- Frame of a small indoor tracked robot; 3,000 a year.
- Datum: centre of the top face, x along travel. Wheel axes at x = ±54, 21.9 below.
- Gearmotors (33 diameter) at two opposite corners, faces 41.5 from the centre plane. Boss 8 x 2 on the shaft axis. Three M3 threads on a 24 circle, centred 4.9 inboard of the shaft and 0.9 below; the first lies 70° up from outboard.
- Idler axles at the other corners seat 43.5 from the centre plane. Each has a tongue 10 long, 6 across flats, and must slide 2 inward and 3 outward without turning. An M4 screw with a 16 washer clamps it.
- On top: M3 pillars at varying spacings; battery holder, two M3, 20 apart on the centre line; plugs 7.3 x 4.7 pass through.
- Load on one idler, 79.5 out: 15.4 N up and 15.6 N along x.
- Tracks and wheel screws start 49 out.

Everything is fixed to a flat top or to an upright face, so one bent sheet does the work of a plate and four brackets. I use 2 mm aluminium 5052-H32, which bends well at a 2 mm inside radius, cut by laser.

The top is 140 x 79 mm. Four ears, 42 mm long and 38 mm deep, stand only where there are wheels. The idler's weight acts 37 mm from the ear's middle: 15.4 x 37 / 18 = 32 MPa over the 27 mm left beside the slot. Track pull twists it at 3 x 577 / 108 = 16 MPa.

The idler slot is 15 x 6.2 mm, which gives a 10 mm tongue its 5 mm of travel and 0.2 mm of play. Motor holes are countersunk, so the screw heads stay flush. Six slots and eight holes, 4 mm wide, take pillars at many spacings, and a 14 mm hole passes the plugs.

The part in CadQuery (millimetres):

```python
"""Deck."""

from math import cos, radians, sin
import cadquery as cq

SHEET = 2
WHEELBASE = 108
PITCH = 8
TEETH = 20
TOOTH_STEP = 360 / TEETH
PITCH_R = PITCH / 2 / sin(radians(TOOTH_STEP / 2))
GROUSER_H = 3  # over the hinge pin
AXLE_X = WHEELBASE / 2
AXLE_Z = PITCH_R + GROUSER_H
M3_CLEAR = 3.4
DECK_L, DECK_W, DECK_Z = 140, 79, 50.5
DECK_CORNER = 1.5
BEND_R = 2
EAR_X, EAR_L, EAR_DROP, EAR_CORNER = 47, 42, 38, 10
EAR_Y = DECK_W / 2 + BEND_R  # inner face
AXLE_DROP = DECK_Z - AXLE_Z
CABLE_HOLE_D, CABLE_HOLE_X = 14, 41.5
DECK_HOLE_D = 4  # holes and slots pass M3 board pillars
DECK_HOLES = [(-57, 23), (-57, -23), (-42.5, 23), (-30, -23), (-13.5, 30.5), (-13.5, -30.5), (4.5, 0), (24.5, 0)]
DECK_SLOTS = [(-47, 31, 29), (43.5, 31, 30), (CABLE_HOLE_X, 14.5, 36)]  # pairs: x, y, length between centres
BOSS_HOLE_D = 8.4
COUNTERSINK_D = 6.3  # takes an ISO 7046 M3 head flush
TAKE_UP, TAKE_UP_BACK = 5, 2  # the idler's travel: 2 inward to close the track, 3 outward for hinge play and damp, and more in all than one link makes up
TONGUE_PLAY, SLOT_CORNER = 0.2, 1
MOTOR_OFFSET, MOTOR_TURN = 5, 10  # its middle lies inboard of the shaft and a little under it, which leaves room for M3 nuts and studs under the deck
MOTOR_SCREW_R = 12
MOTOR_SCREW_START = 60
AXLE_D = 10
TONGUE_W = 6


def polar(r, angle):
    return r * cos(radians(angle)), r * sin(radians(angle))


def motor_screws():
    """The gearbox's three threads, from the output shaft."""
    return [(x - MOTOR_OFFSET, y) for x, y in (polar(MOTOR_SCREW_R, MOTOR_SCREW_START + 120 * k) for k in range(3))]


def motor_holes():
    """The same three in the deck's ear, from the axle."""
    c, s = polar(1, MOTOR_TURN)
    return [(x * c - y * s, x * s + y * c) for x, y in motor_screws()]


def deck_top():
    top = (
        cq.Workplane("XY")
        .rect(DECK_L, DECK_W)
        .extrude(-SHEET)
        .edges("|Z")
        .fillet(DECK_CORNER)
        .pushPoints([(CABLE_HOLE_X, 0)])
        .circle(CABLE_HOLE_D / 2)
        .cutThruAll()
        .pushPoints(DECK_HOLES)
        .circle(DECK_HOLE_D / 2)
        .cutThruAll()
    )
    for x, y, length in DECK_SLOTS:
        top = top.pushPoints([(x, y), (x, -y)]).slot2D(length + DECK_HOLE_D, DECK_HOLE_D).cutThruAll()
    return top


def deck_bends():
    """One side's two bends, from the deck's edge down to the ears."""
    return (
        cq.Workplane("XZ", origin=(0, -DECK_W / 2, 0))
        .pushPoints([(-EAR_X, -SHEET / 2), (EAR_X, -SHEET / 2)])
        .rect(EAR_L, SHEET)
        .revolve(90, (0, -SHEET - BEND_R, 0), (1, -SHEET - BEND_R, 0))
    )


def deck_ears():
    """One side's two ears below the bend, seen from outside: the idler's on the left, the motor's on the right."""
    ear_h = EAR_DROP - SHEET - BEND_R
    slot = cq.Sketch().rect(AXLE_D + TAKE_UP, TONGUE_W + TONGUE_PLAY).vertices().fillet(SLOT_CORNER).reset()
    return (
        cq.Workplane("XZ", origin=(0, -EAR_Y - SHEET, 0))
        .pushPoints([(-EAR_X, ear_h / 2 - EAR_DROP), (EAR_X, ear_h / 2 - EAR_DROP)])
        .rect(EAR_L, ear_h)
        .extrude(-SHEET)
        .edges("|Y")
        .edges("<Z")
        .fillet(EAR_CORNER)
        .pushPoints([(TAKE_UP_BACK - TAKE_UP / 2 - AXLE_X, -AXLE_DROP)])
        .placeSketch(slot)
        .cutBlind(-SHEET)
        .pushPoints([(AXLE_X, -AXLE_DROP)])
        .circle(BOSS_HOLE_D / 2)
        .cutBlind(-SHEET)
        .pushPoints([(AXLE_X + x, y - AXLE_DROP) for x, y in motor_holes()])
        .cskHole(M3_CLEAR, COUNTERSINK_D, 90, depth=SHEET)
    )


side = deck_bends().union(deck_ears())
deck = deck_top()
for turn in (0, 180):
    deck = deck.union(side.rotate((0, 0, 0), (0, 0, 1), turn))

result = deck
```
